- Closes the long front opening of a beam on one side of a moving carriage, and keeps drips and fingers from the belt inside.
- Datum: the beam's rear face and the floor of the lower track.
- Tracks: the upper and lower edges run in two channels, 22.5 to 31.8 mm ahead of the datum, with floors 66 mm apart.
- Ends: one is held at the beam's end cap, the other on the carriage.
- Motion: the distance between the ends varies from 51 to 511 mm, at up to 250 mm/s, many times a day. The same piece must serve both sides of the carriage.
- Resistance: small against the 26 N of the carriage's drive.
- Solvent drips and warm air; indoors.
- 800 a year.

A ratio of ten between longest and shortest calls for pleats in thin material. I use coated fabric 0.2 mm thick, cut flat by laser and then pleated, so there is no tool to pay for.

The channel is 9.3 mm wide, and a flank stands almost square across it when the stack is closed. So I make each flank 9.1 mm. Reaching 511 mm takes at least 57 of them. Closed, each fold needs about 0.6 mm, so 51 mm allows no more than 85. I choose 34 pleats, or 68 flanks: about 620 mm when flat and 41 mm when stacked. At full reach the pleats are still 5 mm deep, so they never pull taut.

The height is 65.5 mm, which leaves 0.25 mm at each track floor. A short strip at each end lies flat across the channel, as a face for adhesive tape.

The part in build123d (millimetres):

```python
"""Bellows."""

import math
from functools import cache
from build123d import *

SKIN = 0.91
THIN = 1.21
SHEET = 1.52
STOUT = 2.28
WALL = 3.04
BEND_R = {SKIN: 1, THIN: 1.3, SHEET: 1.6, STOUT: 2.4, WALL: 3.8}
BEAM_HALF = 314
CAP_T = 3
BEAM_END = BEAM_HALF - CAP_T
OPENING_Z = (143, 204)
TRACK_DEEP = 2.5
CARRIAGE_HALF = 30
BELLOWS_Y, BELLOWS_T, BELLOWS_R, PLEATS = (23.1, 31.2), 0.2, 0.2, 34
BELLOWS_L, BELLOWS_Z = BEAM_END - CARRIAGE_HALF, (OPENING_Z[0] - TRACK_DEEP + 0.25, OPENING_Z[1] + TRACK_DEEP - 0.25)
X, Y, Z = Vector(1, 0, 0), Vector(0, 1, 0), Vector(0, 0, 1)
WAY = {"X": X, "Y": Y, "Z": Z}


def across(axis, at):
    """The sketch plane square to an axis: (y, z) across X, (x, z) across Y, (x, y) across Z."""
    return {"X": Plane.YZ.offset(at), "Y": Plane.XZ.offset(-at), "Z": Plane.XY.offset(at)}[axis]


def outline(*corners):
    """A sketch through corners (u, v), or (u, v, radius) where they are rounded."""
    with BuildSketch() as sketch:
        Polygon(*[c[:2] for c in corners], align=None)
        for radius in sorted({c[2] for c in corners if len(c) == 3} - {0}):
            wanted = [c[:2] for c in corners if c[2:] == (radius,)]
            fillet([v for v in sketch.vertices() if any(math.dist((v.X, v.Y), c) < 1e-4 for c in wanted)], radius)
    return sketch.sketch


def folded(t, *path, radius=None):
    """The section of a bent strip. Its face follows the path, and the metal lies to the left."""
    radius, points = radius or BEND_R[t], [Vector(*p) for p in path]
    ways = [(b - a).normalized() for a, b in zip(points, points[1:])]
    face, back = [], []
    for p, before, after in zip(points, [ways[0], *ways], [*ways, ways[-1]]):
        q, turn = p + Z.cross(before + after) * (t / (1 + before.dot(after))), before.cross(after).Z
        radii = (0, 0) if abs(turn) < 1e-6 else (radius + t, radius) if turn > 0 else (radius, radius + t)
        face.append((p.X, p.Y, radii[0]))
        back.append((q.X, q.Y, radii[1]))
    return outline(*face, *back[::-1])


def prism(axis, a, b, sketch, mode=Mode.ADD):
    """Extrudes a sketch along an axis from a to b."""
    extrude(sketch.moved(across(axis, min(a, b)).location), amount=abs(b - a), dir=WAY[axis], mode=mode)


@cache
def make_bellows():
    """Pleated along x from 0; each end lies flat, for its tape. y = 0 is the beam's rear face; z = 0 is the lower edge, 0.25 above the lower track's floor."""
    (rear, front), flank = BELLOWS_Y, BELLOWS_L / (2 * PLEATS)
    tips = [(flank * k + 0.5 * flank * (k == 0) - 0.5 * flank * (k == 2 * PLEATS), rear if k % 2 else front) for k in range(2 * PLEATS + 1)]
    with BuildPart() as bellows:
        prism("Z", 0, BELLOWS_Z[1] - BELLOWS_Z[0], folded(BELLOWS_T, (BELLOWS_L, rear), (BELLOWS_L, front), *tips[::-1], (0, front), (0, rear), radius=BELLOWS_R))
    return bellows.part


result = make_bellows()
```
